The upper of two plates that hold a drone propeller's folding blades, this part is needed 8,000 times a year and works in the rain at up to 2,300 rpm. From the rotor's axis, M8 blade bolts stand at 68 mm on either side, each in a steel sleeve 12 mm across and 17.2 mm long that keeps the plates apart, four M6 screws on a 32 mm square fix the plates to the motor through a block that sets the 17.2 mm gap, and an M5 screw in the centre joins the plates before that; under the cap, round each bolt, lies a 34 mm washer with 0.2 mm of play, and on it a 24 × 2.5 mm O-ring that must be squeezed by a fifth. Each blade pulls outward with 6.4 kN and brings up to about 58 N m of bending, both shared with the lower plate.

The load repeats with every flight, so I take a forging in 7075-T6 and machine only the underside, the seats of the bolt heads and the holes.

The plate is 7 mm thick and 174 mm long. It is 50 mm wide over the central block and 38 mm toward the bolts, enough to back the 34 mm washers. In the 38 mm stretch, half of the bending gives 29,000 / 310 mm³ = 93 MPa, and half of the pull adds 3,200 / 266 mm² = 12 MPa. That makes 105 MPa. The O-ring's groove weakens the same stretch: 12 mm from each bolt's axis it takes 1.8 mm off the underside over 18 mm of the width. That leaves 216 mm³ and 234 mm², and so 134 + 14 = 148 MPa, still under the roughly 160 MPa that the alloy bears for very many cycles.

Bosses 1.5 mm high thicken the plate under the bolt heads, and the bolt holes are 8.1 mm. A groove 1.8 mm deep round each holds the O-ring: with 0.2 mm of play, the 2.5 mm cord is pressed to 2.0 mm. The M6 heads are sunk by 3 mm. Two 6 mm holes lie 19 mm from the axis.

The part in FreeCAD (millimetres):

```python
"""Clamp cap."""

import math
import FreeCAD as App
import Part
from FreeCAD import Vector

CLEAR = {3: 3.4, 4: 4.5, 5: 5.5, 6: 6.6, 8: 9}
PIVOT_X, CLAMP_T, CLAMP_END_R, CLAMP_BOSS_H, PROP_SCREW = 68, 7, 19, 1.5, 16
CLAMP_HOLE_X, CLAMP_HOLE_D = 19, 6
SLEEVE_BORE = 8.1
CORD_BORE = 24
CORD = 2.5
CORD_GROOVE = (3, 1.8)


def sin(angle):
    return math.sin(math.radians(angle))


def tan(angle):
    return math.tan(math.radians(angle))


def inset(points, by):
    """The polygon with each side moved inward."""
    ps = [Vector(x, y, 0) for x, y in points]
    turn = math.copysign(1, sum(a.cross(b).z for a, b in zip(ps, ps[1:] + ps[:1])))
    normals = [Vector(0, 0, turn).cross((b - a).normalize()) for a, b in zip(ps, ps[1:] + ps[:1])]
    moved = [p + (m + n) * (by / (1 + m.dot(n))) for p, m, n in zip(ps, normals[-1:] + normals, normals)]
    return [(p.x, p.y) for p in moved]


def outline(points, radii, z):
    """A polygon at height z, its corners rounded by one radius each."""
    ps, corners, edges = [Vector(x, y, z) for x, y in points], [], []
    for before, p, after, r in zip(ps[-1:] + ps, ps, ps[1:] + ps[:1], radii):
        a, b = (before - p).normalize(), (after - p).normalize()
        half = math.degrees(a.getAngle(b)) / 2
        corners.append((p + a * (r / tan(half)), p + (a + b).normalize() * (r / sin(half) - r), p + b * (r / tan(half))))
    for (start, middle, end), following in zip(corners, corners[1:] + corners[:1]):
        edges.append(Part.Arc(start, middle, end).toShape())
        edges.append(Part.makeLine(end, following[0]))
    return Part.Wire(edges)


def stack(levels, radii):
    """A ruled loft through outlines, each given as (height, points); its flat sides are true planes."""
    loft = Part.makeLoft([outline(points, radii, z) for z, points in levels], True, True)
    skin = Part.Compound([Part.Face(side.OuterWire) if side.findPlane() else side for side in loft.Faces])
    skin.sewShape()
    return Part.Solid(skin.Shells[0])


def parted(points, below, z, above, radii, draft):
    """An extrusion that narrows both ways from a parting at z."""
    return stack([(below, inset(points, (z - below) * tan(draft))), (z, points), (above, inset(points, (above - z) * tan(draft)))], radii)


def pin(d, z0, z1, at=(0, 0), draft=0):
    """A round from z0, where it is d across, to z1."""
    return Part.makeCone(d / 2, d / 2 - (z1 - z0) * tan(draft), z1 - z0, Vector(*at, z0))


PROP_SCREWS = [(a * PROP_SCREW, b * PROP_SCREW) for a in (-1, 1) for b in (-1, 1)]


def ring(d, bore, height, at):
    base = Vector(*at, 0)
    return Part.makeCylinder(d / 2, height, base).cut(Part.makeCylinder(bore / 2, height, base))


def hole(r, at):
    return Part.makeCylinder(r, 20, Vector(*at, -5))


def counterbore(r, bore_r, depth, at):
    """A through hole with a counterbore down from the top of the cap."""
    return [hole(r, at), Part.makeCylinder(bore_r, depth, Vector(*at, CLAMP_T - depth))]


def clamp_plan(waist):
    end = PIVOT_X + CLAMP_END_R
    half = [(end, -CLAMP_END_R), (end, CLAMP_END_R), (PIVOT_X - 26, CLAMP_END_R), (PROP_SCREW + 4, waist)]
    return [(PROP_SCREW + 4, -waist), (PIVOT_X - 26, -CLAMP_END_R), *half, *((-x, y) for x, y in half[::-1]), (26 - PIVOT_X, -CLAMP_END_R), (-PROP_SCREW - 4, -waist)], [12, 12, 17, 17, 12, 12] * 2


def clamp_cap_forging():
    plan, radii = clamp_plan(25)
    cap = parted(plan, 0, CLAMP_T / 2, CLAMP_T, radii, 5)
    bosses = [pin(26, CLAMP_T - 1, CLAMP_T + CLAMP_BOSS_H, (s * PIVOT_X, 0), 30) for s in (-1, 1)]
    return cap.fuse(bosses).removeSplitter()


cap = clamp_cap_forging()
for at in PROP_SCREWS:
    cap = cap.cut(counterbore(CLEAR[6] / 2, 6, 3, at))
cap = cap.cut(counterbore(CLEAR[5] / 2, 6, 1, (0, 0)))
for s in (-1, 1):
    cap = cap.cut(hole(CLAMP_HOLE_D / 2, (s * CLAMP_HOLE_X, 0)))
    cap = cap.cut(hole(SLEEVE_BORE / 2, (s * PIVOT_X, 0)))
    cap = cap.cut(ring(CORD_BORE + CORD + CORD_GROOVE[0], CORD_BORE + CORD - CORD_GROOVE[0], CORD_GROOVE[1], (s * PIVOT_X, 0)))

result = cap
Part.show(result)
```
